This piece joins a tilted touch screen to the top of a robot's mast. Datum: the middle of the screw holes in the mast's flat top plate, y to the rear.

The plate has four 4.5 holes at x ±70, y ±24.5, screwed from below, and a 104 × 30 cable window. The 4.2 tapping screws bite in four moulded cleats, 28 wide and 14 high, which are bonded inside the neck's front and rear walls with their eyes 13 from the wall. A column cover below, 3 mm thick, ends in an outline 245 × 81 with 20 mm corners at the rear and square ones at the front; carry it on.

The screen's housing is 335 wide, 168 high and 42 deep, narrows by 2° a side toward its back, and weighs 1.4 kg with the screen. Its lower front edge lies at y −62.5, 83 up, and it leans back 25°. Its 3 mm back has 4.5 holes on a 75 mm square, centred 62 above the lower edge, with the screen's own M4 threads, 8 deep, right behind them, and two 25 mm cable ports at ±18 on that centre's height. The screws must be reached from behind.

A 14 mm camera looks forward, 24 up. Someone may push the screen's middle backward with 150 N. Indoors, painted white; 200 a year.

A hollow cup 172 high on an 81 mm deep outline has about six times the surface of its opening. Formed sheet would thin out hopelessly, so I mould it in ABS with an even 3 mm wall, although 200 a year is few for a tool.

The shape keeps that tool simple. The screen lies in a cradle cut into the front: a sloping back face and a ledge under the housing. Both look upward, and the inside opens downward. With 1° of draft the mould pulls straight, without slides. The slanted holes and the camera's level one are drilled afterwards in a jig.

The housing narrows toward its back, so it stands about 1 mm clear of the ledge. Its four screws carry the screen's 14 N, which is little for M4, and the back face spreads the 150 N push over the cup. At the base that push makes 24 N m, well under 1 MPa in walls 78 apart. With the screws' rows 49 apart, it pulls each of the two front cleats with about 245 N. The fastening there is what to test.

Four 4.5 holes match the screen's threads, and 9 mm holes in line behind them let a driver through. Two 25 mm ports pass the cables; a 14.2 hole takes the camera.

The neck's front corners have a 3 mm radius, no more than the column's wall, since the column's own are square there. The rear's 20 mm would leave a hole of about 17 × 9 mm into the column at either side. Inside, these two corners are rounded by 1.5 mm, because ABS cracks from sharp notches; that makes the wall 3.6 mm thick just there.

The part in build123d (millimetres):

```python
"""Neck, in the robot's coordinates: z = 0 is the ground, and the brief's datum lies at (0, 227.5, 1008)."""

import math
from build123d import *

WALL = 3  # even all over
LID_TOP = 1008
COLUMN_W = 245
COLUMN_Y = 187
COLUMN_BACK = 268
COLUMN_R = 20  # at the rear
NECK_FRONT_R, NECK_FRONT_INSIDE_R = 3, 1.5  # the column's front corners are square: a radius above its wall would leave a hole
NECK_TOP, NECK_EDGE, NECK_LENS_Z, NECK_LENS_D = 1180, 6, 1032, 14
SCREEN_W = 335
SCREEN_H = 168
SCREEN_D = 42
SCREEN_Y, SCREEN_Z, SCREEN_LEAN = 165, 1091, 25  # its lower front edge
VESA, VESA_V, SCREEN_PORT, PORT_PITCH, DRIVER_WAY = 75, 62, 25, 36, 9  # VESA MIS-D 75, M4
CLEAR = {3: 3.4, 4: 4.5, 5: 5.5, 6: 6.6, 8: 9}
MOULD_DRAFT = 1
BOTH = (1, -1)
SCREEN_PLANE = Plane((0, SCREEN_Y, SCREEN_Z), (1, 0, 0), (0, -math.cos(math.radians(SCREEN_LEAN)), math.sin(math.radians(SCREEN_LEAN))))


def corners(length, width, at=(0, 0)):
    return [(at[0] + i * length / 2, at[1] + k * width / 2) for i in BOTH for k in BOTH]


NECK_Y = (COLUMN_Y + COLUMN_BACK) / 2
VESA_HOLES = corners(VESA, VESA, (0, VESA_V))
SCREEN_PORTS = [(side * PORT_PITCH / 2, VESA_V) for side in BOTH]


def neck_body(inset):
    with BuildPart() as body:
        with BuildSketch(Plane.XY.offset(LID_TOP)) as outline:
            with Locations((0, NECK_Y)):
                Rectangle(COLUMN_W - 2 * inset, COLUMN_BACK - COLUMN_Y - 2 * inset)
            fillet(outline.vertices().group_by(Axis.Y)[-1], COLUMN_R - inset)
        extrude(amount=NECK_TOP - LID_TOP - inset, taper=MOULD_DRAFT)
        fillet(body.faces().sort_by(Axis.Z)[-1].edges(), NECK_EDGE - inset)
        with Locations(SCREEN_PLANE):  # the cradle in which the screen's housing lies
            with Locations((0, -inset, -SCREEN_D - inset)):
                Box(SCREEN_W, 2 * SCREEN_H, SCREEN_H, align=(Align.CENTER, Align.MIN, Align.MIN), mode=Mode.SUBTRACT)
        # the front corners, which end under the cradle
        fillet([e for e in body.faces().sort_by(Axis.Y)[0].edges() if abs(e.center().X) > 1], NECK_FRONT_INSIDE_R if inset else NECK_FRONT_R)
    return body.part


with BuildPart() as neck:
    add(neck_body(0))
    add(neck_body(WALL), mode=Mode.SUBTRACT)
    with Locations(Location((0, COLUMN_Y, NECK_LENS_Z), (90, 0, 0))):
        Hole(NECK_LENS_D / 2 + 0.1, 2 * WALL)
    with BuildSketch(SCREEN_PLANE.offset(-SCREEN_D)):
        with Locations(VESA_HOLES):
            Circle(CLEAR[4] / 2)
        with Locations(SCREEN_PORTS):
            Circle(SCREEN_PORT / 2)
    extrude(amount=-WALL, mode=Mode.SUBTRACT)
    with BuildSketch(SCREEN_PLANE.offset(-SCREEN_D - WALL)):  # ways for the driver
        with Locations(VESA_HOLES):
            Circle(DRIVER_WAY / 2)
    extrude(amount=-SCREEN_H, mode=Mode.SUBTRACT)

result = neck.part
```
